- Right-hand wall of a rainproof transformer case. The load cables leave through it in 2 1/2 in conduit: a 76.2 opening at y = -195, z = 74, closed until the installer needs it.
- Datum: middle of the wall's lower edge, on its outer face; y rearward, z up, in mm.
- Case floor: its upturned end lies inside the wall, with M6 screws at y = 0 and ±204, z = 12.5. Its front and rear flanges end 23.2 inboard of the datum face.
- Covers lie on the planes y = ±264.6, with M6 screws at z = 41, 326 and 611, 11.2 inboard. Above z = 627 they lean inward.
- Roof: underside at z = 735.5; eaves slope down at 52° from y = ±266. Its skirt laps the wall outside, with M6 screws at y = ±153, z = 724.5.
- Rain mustn't blow in under the ends of the eaves. Each cover's leaning top stops 21.2 short of the wall; behind it a baffle, spot welded to the wall's inner face, shuts the gap.
- No loose nuts. 2,000 a year.

The wall joins floor, covers and roof, so most of its shape comes from where they meet. It is 1.52 mm DC01, turret punched, bent, spot welded to its two baffles and then powder coated.

Both upright edges turn in 22 mm to make the seats for the covers. That stiffens the sheet, and stops 1.2 mm short of the floor's own flanges in the same plane. Above the flanges the wall widens into two ears, out to y = ±294, with tops cut to the eaves' 52°. They close the ends of the eaves next to the covers, so that less rain blows in there.

Where cover and roof screws enter, collars 1.5 mm high are drawn inward: 3 mm of metal gives M6 three turns of thread, without nuts. The floor's screws only pass through, in 8 mm holes.

The conduit opening is a knockout, its disc set in by 1 mm, so the case arrives closed. Notches of 2 mm end each bend.

The part in CadQuery (millimetres):

```python
"""Entry panel. The right side: a side panel with the knockout for the load's conduit.
It lies on its outer face: x runs forward, against the brief's y; y runs up, and z into the case.
Heights among the constants are from the ground, FOOT_H below the wall's lower edge."""

from math import cos, radians, sqrt, tan
import cadquery as cq

WIDTH, HEIGHT, OVER_EAVES = 686, 813, 660
DEPTH = 533  # over the covers
SHEET = 1.52  # 16 gauge
SHEET_R = SHEET  # inside the bends of hood, sides and pan
BEND = SHEET + SHEET_R
COVER_T = 1.9
RELIEF = 2  # notch at the end of a bend
SCREW_HOLE, SCREW_PILOT, COLLAR_H = 8, 5.5, 1.5  # an M6 screw rolls three turns of thread into each collar
EAVE, EAVE_ANGLE = 104, 52
HOOD_PLAY = 0.25  # at each end, before the powder
HOOD_TOP_Y = OVER_EAVES / 2 - EAVE * cos(radians(EAVE_ANGLE))
HOOD_SCREW_Y, HOOD_SCREW_DROP = 153, 12.5
FOOT_H = 76
SIDE_X = WIDTH / 2 - SHEET - HOOD_PLAY  # outside of a side panel
FRAME_Y = DEPTH / 2 - COVER_T  # the flanges that the covers lie on
SIDE_FLANGE = 22
EAR_Y, EAR_Z = 294, 704
SIDE_SCREW_YS = (-204, 0, 204)
PAN_SCREW_Z = 88.5
COVER_SCREW_X = 330
COVER_SCREW_ZS = (117, 402, 687)
KNOCKOUT_H = 1
LOAD_KNOCKOUT, LOAD_Y, LOAD_Z = 76.2, -195, 150  # conduit of 2 1/2 in, low in the right side and near the front


def edge_flange(length, height):
    """A flange of the case with its bend. The root lies along x, on sheet from z = 0 up; it runs out to +y and turns up."""
    c = sqrt(0.5)
    return (
        cq.Workplane("YZ")
        .moveTo(0, 0)
        .threePointArc((BEND * c, BEND - BEND * c), (BEND, BEND))
        .lineTo(BEND, height)
        .lineTo(SHEET_R, height)
        .lineTo(SHEET_R, BEND)
        .threePointArc((SHEET_R * c, BEND - SHEET_R * c), (0, SHEET))
        .close()
        .extrude(length / 2, both=True)
    )


def collars(sheet, points, height):
    """Drawn out of the sheet round the screws' pilot holes."""
    return (
        sheet.pushPoints(points)
        .circle((SCREW_PILOT + SHEET) / 2)
        .circle(SCREW_PILOT / 2)
        .extrude(height)
    )


def side_outline():
    """The flat of a side panel between its bends: x along the case's depth, y up from its lower edge."""
    angle = radians(EAVE_ANGLE)
    top, crest = HEIGHT - BEND - FOOT_H, HOOD_TOP_Y - BEND * tan(angle / 2)
    root, ear = FRAME_Y - BEND, EAR_Z - FOOT_H
    half = [(root, 0), (root, ear), (EAR_Y, ear), (EAR_Y, top - (EAR_Y - crest) * tan(angle)), (crest, top)]
    return half + [(-x, y) for x, y in reversed(half)]


def make_side_panel():
    """Lies on its outer face; origin in the middle of its lower edge."""
    root, flange_l = FRAME_Y - BEND, EAR_Z - FOOT_H - RELIEF
    flange = edge_flange(flange_l, SIDE_FLANGE)
    hood_screws = [(s * HOOD_SCREW_Y, HEIGHT - HOOD_SCREW_DROP - FOOT_H) for s in (-1, 1)]
    cover_screws = [(z - FOOT_H, SIDE_X - COVER_SCREW_X) for z in COVER_SCREW_ZS]
    side = (
        cq.Workplane("XY")
        .polyline(side_outline())
        .close()
        .extrude(SHEET)
        .pushPoints([(s * root, flange_l + RELIEF / 2) for s in (-1, 1)])
        .slot2D(2 * RELIEF, RELIEF)
        .cutBlind(SHEET)
        .pushPoints([(y, PAN_SCREW_Z - FOOT_H) for y in SIDE_SCREW_YS])
        .circle(SCREW_HOLE / 2)
        .cutBlind(SHEET)
        .pushPoints(hood_screws)
        .circle(SCREW_PILOT / 2)
        .cutBlind(SHEET)
    )
    for s in (-1, 1):
        side = side.union(flange.rotate((0, 0, 0), (0, 0, 1), -90 * s).translate((s * root, flange_l / 2, 0)))
    side = side.cut(
        cq.Workplane("YZ").pushPoints(cover_screws).circle(SCREW_PILOT / 2).extrude(FRAME_Y, both=True)
    )
    side = side.union(collars(cq.Workplane("XY", origin=(0, 0, SHEET)), hood_screws, COLLAR_H))
    for s in (-1, 1):
        inside = cq.Workplane("YZ", origin=(s * (FRAME_Y - SHEET), 0, 0))
        side = side.union(collars(inside, cover_screws, -s * COLLAR_H))
    return side


side = make_side_panel()
load = (-LOAD_Y, LOAD_Z - FOOT_H)
panel = side.union(
    cq.Workplane("XY").moveTo(*load).circle(LOAD_KNOCKOUT / 2).extrude(SHEET + KNOCKOUT_H)
).cut(
    cq.Workplane("XY").moveTo(*load).circle(LOAD_KNOCKOUT / 2).extrude(KNOCKOUT_H)
)

result = panel
```
